- Carries the front or rear edge of one shelf level across a cupboard.
- Datum: middle of the bearer's length, centre of the notch seats; y toward the shelf.
- At each end it lies in a notch in a 2 mm plate, whose inner face is at x = ±536. The walls are at x = ±554.
- Notch: 31 mm wide, with an entry 37 mm high. The seat lies 4 mm below the entry, and on it stands a tooth 4 mm wide and 4 mm high, centred at y = 4.
- Shelf: three loose sections, 24 mm high, side by side, with edges at y = -10.5. They must not slide off, and goods need a low lip.
- The bearer must not seat the wrong way round.
- Load: 250 N, at worst all on the middle 356 mm; sag up to 5 mm.
- Moved by hand, washed.
- Four per cupboard, 1600 a year.

Ledge, stop and lip together make an angle, so I fold one from 2 mm 430 stainless. It is 30 mm wide and 36 mm high, which leaves 1 mm in the notch's width and entry.

The upright leg stands outside the shelf. It rises 10 mm above the shelf's top face as the lip, and it gives the bearer its depth in bending. With the load on the middle section, I take 10,900 mm⁴ for an angle free to bend sideways as well. Sag is then 2.8 mm and stress about 110 MPa.

A slot 5 mm wide and 19 mm long in each end of the ledge drops over the tooth. It sits 4 mm off centre, so a reversed bearer rides on the tooth and will not go down.

At 1104 mm, the bearer has 2 mm to each wall.

The model, in FreeCAD:

```python
"""Shelf bearer. Its upright stands above the shelves as a lip."""

import FreeCAD as App
import Part
from FreeCAD import Vector

WIDTH = 1200
HEAVY = 2
OVERHANG = 8
UPRIGHT = 38
BODY_X = WIDTH / 2 - OVERHANG
WALL_X = BODY_X - UPRIGHT
BEARER_H = 36
BEARER_LEDGE = 30
BEARER_L = 2 * WALL_X - 4
SEAT_PLAY = 0.5
KEY_Y, TOOTH, KEYWAY_L = 4, 4, 19  # a tooth in each seat lets a bearer down with its lip outward only


def nearest_edge(shape, point):
    return min(shape.Edges, key=lambda edge: edge.CenterOfMass.distanceToPoint(point))


x = BEARER_L / 2
y = BEARER_LEDGE / 2
profile = Part.makePolygon([
    Vector(-x, -y, BEARER_H),
    Vector(-x, -y, 0),
    Vector(-x, y, 0),
    Vector(-x, y, HEAVY),
    Vector(-x, -y + HEAVY, HEAVY),
    Vector(-x, -y + HEAVY, BEARER_H),
    Vector(-x, -y, BEARER_H),
])
bearer = Part.Face(profile).extrude(Vector(BEARER_L, 0, 0))
bearer = bearer.makeFillet(2 * HEAVY, [nearest_edge(bearer, Vector(0, -y, 0))])
bearer = bearer.makeFillet(HEAVY, [nearest_edge(bearer, Vector(0, -y + HEAVY, HEAVY))])

keyway_w = TOOTH + 2 * SEAT_PLAY
keyways = [
    Part.makeBox(
        2 * KEYWAY_L, keyway_w, 2 * HEAVY,
        Vector(end - KEYWAY_L, KEY_Y - keyway_w / 2, -HEAVY),
    )
    for end in (-x, x)
]

result = bearer.cut(keyways).removeSplitter()
Part.show(result)
```
